Needed: 30,000 a year of a hinged door under a small robot, holding in four AA cells (96 g) while it drives.

Datum: the hinge axis, 0.7 mm outside the belly face; lengths run forward from it.
- Recess: from 1.7 behind the axis to 112.5 ahead of it, 33.4 wide, 2.1 deep, with R2.5 corners at the free end. The cells' tops lie 0.1 below its floor.
- Side notches 6.4 long, centred at 52.7, out to ±18.4 and 1.4 deep. Just ahead of each, a land 3.6 long narrows the recess by 0.35.
- Seat for a tongue: 8.6 wide, 3 deep, round about 116.6, where the hull has an M2 thread.
- Hinge: 1.35 mm holes in belly pads, from 16.7 to 20.2 each side of the centre line.
- A switch knob 3.9 wide, 1.3 off centre, moves from 1.1 to 7.3 behind the axis and stands 1.7 above the belly.
- Opens at least 140° and stops there by itself. One screwdriver, no loose parts.

The door is an ABS injection moulding with a 1.3 mm plate. Ribs 0.7 mm high bring it to 2.0, inside the 2.1 recess and 0.2 clear of the cells. The cells' weight on the 117 mm span bends it about 1 mm at the middle: 5 × 0.94 N × 117³ / (384 × 2300 × 8.4). Without the long ribs that would be 1.4 mm.

The lands ahead of the notches line up the long edges, with 0.15 mm of play on each side; the side tabs have 0.25 mm in the notches. The tongue has a 1.6 mm hole: an M2 screw is driven through it once, and its waisted neck then turns freely, so it stays in the door.

The hinge end is a 1.5 mm radius knuckle with a 4 mm deep seat at each end for a pressed 1.2 mm steel pin. Two heels stand on the belly at 157° and stop the door there. A 4.4 mm wide notch clears the switch knob.

The part in CadQuery (millimetres):

```python
"""Battery door."""

from math import cos, radians, sin
import cadquery as cq

RIB = 1.0
LEAD_IN = 0.3
KNURL_BITE = 0.01
BELLY_Z = 41
BAY_X = 53.8
RECESS_X0 = -55.2
RECESS_DEPTH = 2.1
RECESS_R = 2.5
NOTCH_X = 4.6
NOTCH_L = 6.4
NOTCH_Y = 18.4
LOCK_X = -59.3
LOCK_W = 8.6
LOCK_DEPTH = 3
MARK_DEPTH = 0.2
HINGE_X, HINGE_Z, HINGE_PIN_D, HINGE_PIN_L, KNUCKLE_R, HEEL_REACH, HEEL_W = 57.3, 41.7, 1.2, 8, 1.5, 2.8, 4
PAD_Y = 20.2
HINGE_PIN_Y = PAD_Y - HINGE_PIN_L  # the floor of its seat in the door
DOOR_Y, DOOR_T, DOOR_GAP, DOOR_OPEN = 16.2, 1.3, 0.25, 157
DOOR_RIB_H, DOOR_RIB_W, DOOR_RIB_YS = 0.7, 0.9, (-15, -5.4, 5.4, 15)
DOOR_RIB_XS = (-1.2, -24.6, -56, -87.4, -110.8)
DOOR_NOTCH_L, EJECTOR_D, EJECTOR_Y = 4.4, 3.8, 11.3
DOOR_SCREW_PITCH = 0.4
DOOR_SEAT = 0.5
SCREW_D = 2
WELL_D = 4.2
KNOB_Y = 1.3
KNOB_W = 3.9


def polar(r, angle, centre=(0, 0)):
    return centre[0] + r * cos(angle), centre[1] + r * sin(angle)


def tongue_outline(plane, x, grow=0.0, end=-BAY_X):
    """The round-ended seat of the door's tongue."""
    r = LOCK_W / 2 + grow
    return plane.moveTo(end, -r).lineTo(x, -r).threePointArc((x - r, 0), (x, r)).lineTo(end, r).close()


def make_battery_door():
    """Drawn shut, about its hinge axis, with -x forward and +z out of the belly.

    BELLY_Z, HINGE_Z and the constants ending in _X or _X0 count from the hull's origin, 57.3 ahead of that axis and 41.7 inward.
    """
    outer, free_end = BELLY_Z - HINGE_Z, RECESS_X0 + DOOR_GAP - HINGE_X
    inner, lock = outer - DOOR_T, (LOCK_X - HINGE_X, 0)
    inside = cq.Workplane("XY", origin=(0, 0, inner))

    door = (
        cq.Workplane("XY", origin=(free_end, 0, inner))
        .box(-free_end, 2 * DOOR_Y, DOOR_T, centered=(False, True, False))
        .edges("|Z and <X")
        .fillet(RECESS_R)
    )
    door = door.union(
        inside.center(NOTCH_X - HINGE_X, 0)
        .rect(NOTCH_L - 2 * DOOR_GAP, 2 * (NOTCH_Y - DOOR_GAP))
        .extrude(DOOR_T)
    )

    # tongue with the seat of the captive screw
    tongue = cq.Workplane("XY", origin=(-HINGE_X, 0, outer))
    door = door.union(tongue_outline(tongue, LOCK_X, -DOOR_GAP).extrude(-(RECESS_DEPTH - 0.1)))
    seat = cq.Workplane("XY", origin=(*lock, outer))
    door = door.union(seat.circle((LOCK_W - 2 * DOOR_GAP - RIB) / 2).extrude(-LOCK_DEPTH))
    door = door.cut(seat.circle(WELL_D / 2).extrude(-DOOR_SEAT))
    door = door.cut(seat.circle((SCREW_D - DOOR_SCREW_PITCH) / 2).extrude(-LOCK_DEPTH))

    # ribs and ejector pads
    door = door.union(
        inside.pushPoints([((DOOR_RIB_XS[0] + DOOR_RIB_XS[-1]) / 2, y) for y in DOOR_RIB_YS])
        .rect(DOOR_RIB_XS[0] - DOOR_RIB_XS[-1] + DOOR_RIB_W, DOOR_RIB_W)
        .extrude(-DOOR_RIB_H)
    )
    door = door.union(
        inside.pushPoints([(x, 0) for x in DOOR_RIB_XS])
        .rect(DOOR_RIB_W, 2 * DOOR_RIB_YS[-1])
        .extrude(-DOOR_RIB_H)
    )
    door = door.union(
        inside.pushPoints([(x - EJECTOR_D, s * EJECTOR_Y) for x in DOOR_RIB_XS[:-1] for s in (1, -1)])
        .circle(EJECTOR_D / 2)
        .extrude(-MARK_DEPTH / 2)
    )

    # knuckle with the seats of the steel pins, and the heels that stand on the belly when the door is open
    knuckle = (
        cq.Workplane("XZ")
        .circle(KNUCKLE_R)
        .extrude(DOOR_Y, both=True)
        .union(
            cq.Workplane("XZ")
            .polyline([(0, 0), (-KNUCKLE_R, 0), (-KNUCKLE_R, inner), (0, inner), polar(KNUCKLE_R, radians(-40))])
            .close()
            .extrude(DOOR_Y, both=True)
        )
    )
    door = door.union(knuckle)
    turn = radians(DOOR_OPEN)
    root, toe = [
        (x * cos(turn) - outer * sin(turn), x * sin(turn) + outer * cos(turn)) for x in (0, HEEL_REACH)
    ]
    for y in (DOOR_Y, HEEL_W - DOOR_Y):
        door = door.union(
            cq.Workplane("XZ", origin=(0, y, 0))
            .polyline([root, toe, (toe[0] - LEAD_IN, outer), (root[0], outer)])
            .close()
            .extrude(HEEL_W)
        )
    pin_r = (HINGE_PIN_D - KNURL_BITE) / 2
    pin_seat = (
        cq.Workplane("XY")
        .polyline([
            (0, -DOOR_Y),
            (pin_r + LEAD_IN * 0.7, -DOOR_Y),
            (pin_r, -DOOR_Y + LEAD_IN),
            (pin_r, -HINGE_PIN_Y),
            (0, -HINGE_PIN_Y),
        ])
        .close()
        .revolve(360, (0, 0), (0, 1))
    )
    door = door.cut(pin_seat).cut(pin_seat.mirror("XZ"))
    return door.cut(
        cq.Workplane("XY", origin=(0, KNOB_Y, 0)).box(2 * DOOR_NOTCH_L, KNOB_W + 2 * DOOR_GAP, 4 * KNUCKLE_R)
    )


result = make_battery_door()
```
